On a slope mower, a lifting crank swings on this pin beside a frame tube. Depots take it out to renew the bush.

Measured inboard from the tube's outer face:

- The tube is 30 mm wide, with a 12.2 mm hole in each 2 mm wall.
- Shims, the crank and its bush, bored 12 mm, fill the space from there to 42.9 mm. The crank's mid-plane is at 37.7 mm.
- An M12 plain washer, 2.5 mm thick, closes the stack.
- The pin goes in from outboard, where the way is clear.
- Load: 540 N across the pin at the crank, while it swings through 47° by hand.
- It must not work loose under engine vibration, and must come out with hand tools after seasons of rain.

Yearly need: 1,000.

The crank overhangs the tube's inner face by 7.7 mm, so the pin bends with 540 N × 7.7 mm = 4.2 N m. At 11.9 mm diameter that is 25 MPa, which free-cutting steel carries easily. It turns quickly from bar, and zinc plating keeps it removable. The diameter leaves 0.1 mm of play in the bush.

A flat head, 24 mm across and 5 mm high, bears on the tube's outer wall. A screw thread could shake loose, so a split pin holds the inner end. The stack gets 0.6 mm of play and then the washer, which puts the 3.2 mm cross hole 47.6 mm under the head. Another 6 mm of pin beyond its centre keeps the hole from tearing out. A 1 mm chamfer on the end finds the way through both walls and the bush.

CAD program (CadQuery, mm):

```python
"""Front pivot pin."""

import cadquery as cq

LEVER_T = 6.35
WASHER = {6: (6.4, 12, 1.6), 8: (8.4, 16, 1.6), 10: (10.5, 20, 2), 12: (13, 24, 2.5)}  # ISO 7089
FRAME_X = 295
TUBE_W = 30
PIN_D, PIN_PLAY, GRIP_PLAY, SPLIT_PIN_D = 12, 0.1, 0.6, 3.2
BUSH_FLANGE = 2
END_PLAY = 0.5
SHIM = 2
CRANK_X = FRAME_X - TUBE_W - END_PLAY - SHIM - BUSH_FLANGE - LEVER_T  # inner faces
PINS = {  # diameter, grip under the head, head diameter and height
    "Front pivot pin": (PIN_D, FRAME_X - CRANK_X + SHIM + GRIP_PLAY, 24, 5),
}
PIN_TAIL = 6  # past the split pin


def turned(*points):
    """The half section (radius, height) of a round piece, revolved about z."""
    return cq.Workplane("XZ").polyline(points).close().revolve(360, (0, 0), (0, 1))


def split_pin_at(name):
    """From under a pin's head to its cross hole: the grip, a washer and half the split pin."""
    d, grip = PINS[name][:2]
    return grip + WASHER[d][2] + SPLIT_PIN_D / 2


def make_pin(name):
    d, grip, head, high = PINS[name]
    r, end = (d - PIN_PLAY) / 2, -split_pin_at(name) - PIN_TAIL
    pin = turned((0, end), (r - 1, end), (r, end + 1), (r, 0), (head / 2, 0), (head / 2, high - 0.8), (head / 2 - 0.8, high), (0, high))
    cross_hole = (
        cq.Workplane("YZ", origin=(0, 0, -split_pin_at(name)))
        .circle(SPLIT_PIN_D / 2)
        .extrude(d, both=True)
    )
    return pin.cut(cross_hole)


result = make_pin("Front pivot pin")
```
